Between a small gear motor and a cleaning roller we need an intermediate gear that bridges the distance. Motor and roller each carry a 20-tooth acetal gear, module 0.5, pressure angle 20 degrees, 5 mm wide. Their axes are 26 mm apart, and this gear turns midway, in line with both, on a fixed 2 mm steel pin. Each mesh should have 0.14 mm of backlash, half of it from this gear.

The roller turns at 200 rpm and takes 0.12 N m at most, when it jams. Two small bosses round the pin, one on the case and one on its lid, leave 5.6 mm for the gear's width. The case is closed and gets no service. It should run quietly, since the robot works in living rooms. Quantity: 60,000 a year.

Centres of 13 mm on each side leave only one tooth count: 2 x 13 / 0.5 - 20 = 32. The gear turns at 125 rpm, and the roller keeps the motor's speed.

I mould it in PA6. Nylon against acetal wears less and squeaks less than acetal on itself, and it runs dry on the steel pin. At 0.12 N m the tooth force is 0.12 / 0.005 = 24 N. With a form factor of 0.365 the tooth's root sees 24 / (5 x 0.5 x 0.365) = 26 MPa, which nylon bears for a short jam. That sum leaves out the notch, though: if the teeth met their roots in sharp corners, the stress there would be well above 26 MPa. This gear's teeth are bent both ways in every turn, so they would crack from those corners. Each therefore has a radius of 0.15 mm, which holds the peak in a jam to about 1.5 times the sum, or 39 MPa; moist nylon yields near 45 MPa. The partners' tips clear the radius.

The teeth are 5 mm wide, like their partners, and 0.07 mm thinner than nominal for the backlash. Both faces are recessed by 1.6 mm between rim and hub. That leaves a 1.8 mm web, and sections that cool evenly, so the gear stays round. The bore is 2.2 mm. The gate sits on the hub, away from the teeth.

The part in FreeCAD (millimetres):

```python
"""Idler gear."""

import math
import FreeCAD as App
import Part
from FreeCAD import Vector

FINE_DRAFT = 0.6
GAP, LAND = 0.2, 2.8  # the bore's play on its pin, length of a seat without draft
MODULE = 0.5
IDLER_TEETH = 32
BACKLASH = 0.14
ROOT_FILLET = 0.15  # keeps the teeth, which bend both ways, from cracking at their roots
GEAR_W = 5
GEAR_PIN_D = 2


def slope(angle):
    return math.tan(math.radians(angle))


def bore(d, depth, lead):
    """A cored hole: a lead-in at its mouth, then draft, and a straight land at its floor."""
    taper = depth - lead - LAND
    r = d / 2 + taper * slope(FINE_DRAFT)
    return [
        Part.makeCone(r + lead, r, lead),
        Part.makeCone(r, d / 2, taper, Vector(0, 0, lead)),
        Part.makeCylinder(d / 2, LAND, Vector(0, 0, depth - LAND)),
    ]


def gear_outline(teeth, turn=0):
    """Involute teeth, 20 degrees; one points along x before the turn."""
    pitch_r, angle = MODULE * teeth / 2, math.radians(20)
    base_r, root_r, tip_r = pitch_r * math.cos(angle), pitch_r - 1.25 * MODULE, pitch_r + MODULE

    def flank(r, tooth, side):
        roll = math.acos(min(base_r / r, 1))
        half = (math.pi * MODULE / 2 - BACKLASH / 2) / (2 * pitch_r) + math.tan(angle) - angle - math.tan(roll) + roll
        at = math.radians(turn + tooth * 360 / teeth) + side * half
        return Vector(r * math.cos(at), r * math.sin(at), 0)

    edges = []
    for k in range(teeth):
        edges += [
            Part.Arc(*[flank(r, k, -1) for r in (root_r, pitch_r, tip_r)]).toShape(),
            Part.LineSegment(flank(tip_r, k, -1), flank(tip_r, k, 1)).toShape(),
            Part.Arc(*[flank(r, k, 1) for r in (tip_r, pitch_r, root_r)]).toShape(),
            Part.LineSegment(flank(root_r, k, 1), flank(root_r, k + 1, -1)).toShape(),
        ]
    return Part.Face(Part.Wire(edges))


gear = gear_outline(IDLER_TEETH, 180 / IDLER_TEETH).extrude(Vector(0, 0, GEAR_W))

# The upright edges at the roots of the teeth
roots = [
    e for e in gear.Edges
    if abs(e.CenterOfMass.z - GEAR_W / 2) < 0.001
    and math.hypot(e.CenterOfMass.x, e.CenterOfMass.y) < MODULE * IDLER_TEETH / 2
]
gear = gear.makeFillet(ROOT_FILLET, roots)

for face in (0, GEAR_W - 1.6):
    recess = Part.makeCylinder(MODULE * IDLER_TEETH / 2 - 2.1, 1.6, Vector(0, 0, face))
    hub = Part.makeCylinder(GEAR_PIN_D / 2 + 1.5, 1.6, Vector(0, 0, face))
    gear = gear.cut(recess.cut(hub))

for section in bore(GEAR_PIN_D + GAP, GEAR_W, 0.3):
    gear = gear.cut(section)

result = gear
Part.show(result)
```
